- One of three gears that roll between a sun and a fixed ring, carrying torque to the output.
- Sun: module 1, 20°, 24 straight teeth, 30 mm from this gear's axis.
- Ring: module 1, 96 internal teeth, centred on the sun.
- Support: needle cage 14 x 18 x 17, rolling directly in this gear on a 14 mm pin. The raceway needs over 60 HRC.
- Sideways: 18.2 mm between two flat washers of 26 mm outside diameter; 0.1 to 0.4 mm of end play.
- Tooth load per mesh: 420 N rated, 1,270 N at an emergency stop, in both directions. 1,600 rpm on its pin.
- Lost motion at the output: 10 arcmin at most for the whole train.
- Greased for life, up to 90 °C.
- 1,200 a year. The maker cannot grind gear teeth.

Tooth count follows from the neighbours: (96 − 24) / 2 = 36. With no tooth grinding available, the steel must harden without a quench that moves the flanks. Tempered 31CrMoV9 is turned, hobbed and then nitrided, which also gives the bore its hard raceway. Only the faces are ground and the bore honed.

The gear is 18 mm wide, leaving 0.2 mm of end play. At an emergency stop, the Lewis formula gives 1,270 / (18 × 1 × 0.38) = 186 MPa at the tooth root, before stress raisers.

The bore is 18.01 mm, for 0.01 mm of needle play, and 7.7 mm of solid rim remains below the teeth. Thinning the teeth by only 0.02 mm leaves running clearance without spending much of the lost-motion limit. The tooth ends are chamfered down to the pitch circle, so the gear slides into mesh.

The part in FreeCAD (millimetres):

```python
"""Planet gear."""

from math import acos, asin, cos, pi, radians, sin, sqrt, tan

import FreeCAD as App
import Part
from FreeCAD import Vector

NEEDLE_OD = 18
NEEDLE_PLAY = 0.01
MODULE, PRESSURE_ANGLE, THINNING = 1, 20, 0.02  # with the needles' play, 6 arcmin of backlash at the output
DEDENDUM, ROOT_R = 1.25 * MODULE, 0.3 * MODULE
PLANET_TEETH = 36
PLANET_W = 18
RACEWAY_D = NEEDLE_OD + NEEDLE_PLAY
Z = Vector(0, 0, 1)


def polar(r, angle):
    return Vector(r * cos(angle), r * sin(angle), 0)


def gear_outline(teeth):
    """Involute teeth with round roots, one on +x."""
    pitch = MODULE * teeth / 2
    base = pitch * cos(radians(PRESSURE_ANGLE))
    low, high = pitch - DEDENDUM, pitch + MODULE
    width = pi * MODULE / 2 - THINNING

    def half_angle(r):
        at_pitch, here = acos(base / pitch), acos(base / r)
        return width / 2 / pitch + tan(at_pitch) - at_pitch - tan(here) + here

    foot = max(low + ROOT_R, base)
    radii = [foot + (high - foot) * i / 4 for i in range(5)]

    # each root fillet joins the root circle to a radial line below the flank
    flank_angle = half_angle(foot)
    centre_r = low + ROOT_R
    root_angle = flank_angle + asin(ROOT_R / centre_r)
    neck = sqrt(centre_r**2 - ROOT_R**2)
    middle_angle = (flank_angle + root_angle) / 2 - 3 * pi / 4

    def side(sign):
        """Fillet, radial line and flank, from the root to the tip."""
        middle = polar(centre_r, sign * root_angle) + polar(ROOT_R, sign * middle_angle)
        start, end = polar(neck, sign * flank_angle), polar(foot, sign * flank_angle)
        flank = Part.BSplineCurve()
        flank.interpolate([polar(r, sign * half_angle(r)) for r in radii])
        return [
            Part.Arc(polar(low, sign * root_angle), middle, start).toShape(),
            Part.LineSegment(start, end).toShape(),
            flank.toShape(),
        ]

    tip_angle = half_angle(high)
    tip = Part.Arc(polar(high, -tip_angle), polar(high, 0), polar(high, tip_angle)).toShape()
    root = Part.Arc(
        polar(low, root_angle), polar(low, pi / teeth), polar(low, 2 * pi / teeth - root_angle)
    ).toShape()
    tooth = side(-1) + [tip] + side(1)[::-1] + [root]
    edges = [edge.rotated(Vector(), Z, 360 * i / teeth) for i in range(teeth) for edge in tooth]
    return Part.Face(Part.Wire(edges))


def make_gear(teeth, width):
    """The teeth's ends are chamfered down to the pitch circle, so that they slide into mesh."""
    pitch = MODULE * teeth / 2
    gear = gear_outline(teeth).extrude(Vector(0, 0, width))
    lower = Part.makeCone(pitch, pitch + width / 2, width / 2)
    upper = Part.makeCone(pitch + width / 2, pitch, width / 2, Vector(0, 0, width / 2))
    # turned by half a tooth, to keep the cones' seams in a gap
    envelope = lower.fuse(upper).rotated(Vector(), Z, 180 / teeth)
    return gear.common(envelope)


planet = make_gear(PLANET_TEETH, PLANET_W)
planet = planet.cut(Part.makeCylinder(RACEWAY_D / 2, PLANET_W))  # the needles' outer raceway

result = planet
Part.show(result)
```
